- Takes 630 A from a busbar or cable lug to an upright contact tongue, in a 1,000 V disconnector.
- Datum: the middle of the plate's inner end; lengths run outward.
- Conductor: 50 mm wide, one M12 bolt at 102 mm.
- Tongue: 4 mm thick, on the centre line. It rests on the plate's front face from 5 to 55 mm. Its tenon, 45 mm long, goes through from 7.5 to 52.5 mm and is riveted behind. The plate must also grip it in front.
- Insulator behind: four M5 bolts, ±17.5 mm across, at 15.5 and 43.5 mm.
- The next pole is 80 mm away and needs at least 14 mm clearance.
- Air at up to 40 °C; the plate may rise 60 K.
- Volume: 30,000 a year.

Copper ETP is the choice for the current, stamped from 4 mm strip and tinned for the bolted joint. Matching the 50 mm conductor gives 200 mm² between tongue and terminal, or 3.15 A/mm². It also leaves 30 mm of air to the next pole's plate.

The plate is 119 mm long, 17 mm past the terminal bolt. That hole is 14 mm, and the four fixing holes are 5.5 mm.

The slot is 45 × 4 mm, a push fit on the tenon, so the tongue's shoulders rest on solid copper at both ends. Riveting holds it from behind. In front, the plate is caulked: three pairs of dents, 10 mm long and 0.8 mm deep, throw beads of copper against the tongue's sides, and a short one closes its outer end. The plate's corners have a 1 mm radius.

CAD program (FreeCAD, mm):

```python
"""Terminal plate. As caulked on its tongue: each dent throws up a bead against it."""

import FreeCAD as App
import Part
from FreeCAD import Vector

CLEAR = {5: 5.5, 6: 6.6, 8: 9, 10: 11}  # clearance holes, ISO 273
PLATE_L, PLATE_W, PLATE_T, PLATE_R = 119, 50, 4, 1
BUS_HOLE, BUS_END = 14, 17  # one M12 bolt for a 50 mm bar or a cable lug
FIXING_X, FIXING_YS = 17.5, (15.5, 43.5)
FIXINGS = [(x, y) for x in (-FIXING_X, FIXING_X) for y in FIXING_YS]
TONGUE_T = 4
ROOT_FROM = 5
ROOT_TO = 55
TENON_L, TENON_AT = 45, (ROOT_FROM + ROOT_TO) / 2  # a push fit in the plate, with a shoulder at each end
DENTS, DENT_L, DENT_AT, DENT_R, DENT_DEEP, BEAD_R = (15, 32.5, 50), 10, 3.1, 2, 0.8, 1.4  # caulking marks


def pierced_plate():
    plate = Part.makeBox(PLATE_W, PLATE_L, PLATE_T, Vector(-PLATE_W / 2, 0, 0))
    corners = [e for e in plate.Edges if abs(e.Length - PLATE_T) < 1e-6]
    plate = plate.makeFillet(PLATE_R, corners)
    holes = [Part.makeCylinder(CLEAR[5] / 2, PLATE_T + 2, Vector(x, y, -1)) for x, y in FIXINGS]
    holes.append(Part.makeCylinder(BUS_HOLE / 2, PLATE_T + 2, Vector(0, PLATE_L - BUS_END, -1)))
    return plate.cut(holes)


def placed(x, y, turn):
    turned = App.Placement(Vector(0, y, PLATE_T), App.Rotation(Vector(0, 0, 1), turn))
    return turned * App.Placement(Vector(x, 0, 0), App.Rotation())


def rods(places, radius, length, x=0, z=0):
    rod = Part.makeCylinder(radius, length, Vector(x, -length / 2, z), Vector(0, 1, 0))
    return [rod.transformed(place.toMatrix()) for place in places]


marks = [placed(TONGUE_T / 2, y, turn) for y in DENTS for turn in (0, 180)]
plate = pierced_plate()
for places, length in ((marks, DENT_L), ([placed(0, ROOT_TO, 90)], TONGUE_T - 1)):
    plate = plate.fuse(rods(places, BEAD_R, length)).removeSplitter()
    plate = plate.cut(rods(places, DENT_R, length, DENT_AT, DENT_R - DENT_DEEP))
for z, length in ((0, TENON_L), (PLATE_T, ROOT_TO - ROOT_FROM)):
    plate = plate.cut(Part.makeBox(TONGUE_T, length, PLATE_T, Vector(-TONGUE_T / 2, TENON_AT - length / 2, z)))

result = plate.removeSplitter()
Part.show(result)
```
